Two 12 V batteries, each 151 by 98 by 95 mm and 3.7 kg, have to hang under the cabinet floor of a floor grinder, side by side with their long sides together. The floor's underside has four M4 threads, 90 mm either side of the middle, 65 mm ahead of the batteries' centre and 75 mm behind it. Leave 40 mm above the batteries for posts, leads and a foam pad that presses them down. The wheel drives on both sides leave 194 mm between them. Slurry splashes up from below, the machine shakes and is tipped back by up to 75 degrees to change its tools, and a dealer must be able to change the batteries; 300 a year.

Together the batteries weigh only 7.4 kg, or 73 N, so 2 mm sheet is plenty. I make the tray as one laser-cut and bent piece of S235, zinc plated against the splashing.

It is a hanging U. The bottom is 152 mm wide inside, 1 mm more than the batteries, and the sides rise to the floor and turn outward into flanges for the four screws. The flanges end 96.5 mm from the middle, so they fit between the drives.

Front and rear must stop the batteries from sliding. Lips 25 mm high do that, 197 mm apart inside for 196 mm of battery, and leave the ends open for air and for a look at the leads. With the machine tipped back 75 degrees, the rear lip carries 73 N x sin 75° = 70 N. At its upper edge, 23 mm above the bottom, that bends the 144 by 2 mm lip with 1.6 Nm, or 17 MPa, which is little for S235. But the lip ends below the batteries' middle, so the foam pad over their joint has to keep them from tipping over it. It must press on the rear battery, about 70 mm ahead of the lip, with (70 N x 24.5 mm - 9 N x 49 mm) / 70 mm = 18 N, so the tray mustn't be used without the pad.

With the two leads to the cabinet off and the four screws out, the tray comes down with both batteries in it, so nobody has to lift them out sideways.

CAD program (CadQuery, mm):

```python
"""Battery tray. The origin is on the ground in the machine's middle, 400 mm ahead of the batteries' centre; the front is -y, and the cabinet floor's underside is at z = 285."""

import cadquery as cq

SHEET_T = 5
FLOOR_Z = 290
BATTERY, BATTERY_Y, TRAY_Z, TRAY_T, TRAY_HALF = (151, 98, 95), 400, 150, 2, 76


def bends(body, axis, places, r):
    """Round the edges along y or x that pass through these places in the section."""

    def chosen(edge):
        c = edge.Center()
        across = c.x if axis == "Y" else c.y - BATTERY_Y
        return any(abs(abs(across) - u) < 0.01 and abs(c.z - z) < 0.01 for u, z in places)

    return body.edges("|" + axis).filter(chosen).fillet(r)


top, half, low, length = FLOOR_Z - SHEET_T, TRAY_HALF, TRAY_Z - TRAY_T, BATTERY[1] + 0.5 + TRAY_T

# floor, sides and flanges
channel = (
    cq.Workplane("XZ", origin=(0, BATTERY_Y, 0))
    .polyline([
        (-96.5, top - TRAY_T), (-half - TRAY_T, top - TRAY_T), (-half - TRAY_T, low),
        (half + TRAY_T, low), (half + TRAY_T, top - TRAY_T), (96.5, top - TRAY_T),
        (96.5, top), (half, top), (half, TRAY_Z),
        (-half, TRAY_Z), (-half, top), (-96.5, top),
    ])
    .close()
    .extrude(length - 6, both=True)
)
channel = bends(channel, "Y", [(half, TRAY_Z), (half + TRAY_T, top - TRAY_T)], TRAY_T)
channel = bends(channel, "Y", [(half + TRAY_T, low), (half, top)], 2 * TRAY_T)

# front and rear lips
lips = (
    cq.Workplane("YZ", origin=(0, BATTERY_Y, 0))
    .polyline([
        (-length, low + 25), (-length, low), (length, low), (length, low + 25),
        (length - TRAY_T, low + 25), (length - TRAY_T, TRAY_Z),
        (-length + TRAY_T, TRAY_Z), (-length + TRAY_T, low + 25),
    ])
    .close()
    .extrude(half - 4, both=True)
)
lips = bends(lips, "X", [(length - TRAY_T, TRAY_Z)], TRAY_T)
lips = bends(lips, "X", [(length, low)], 2 * TRAY_T)

# screw holes in the flanges
holes = (
    cq.Workplane("XY", origin=(0, BATTERY_Y + 5, top - TRAY_T))
    .rarray(180, 140, 2, 2)
    .circle(4.5 / 2)
    .extrude(TRAY_T)
)

result = channel.union(lips).cut(holes)
```
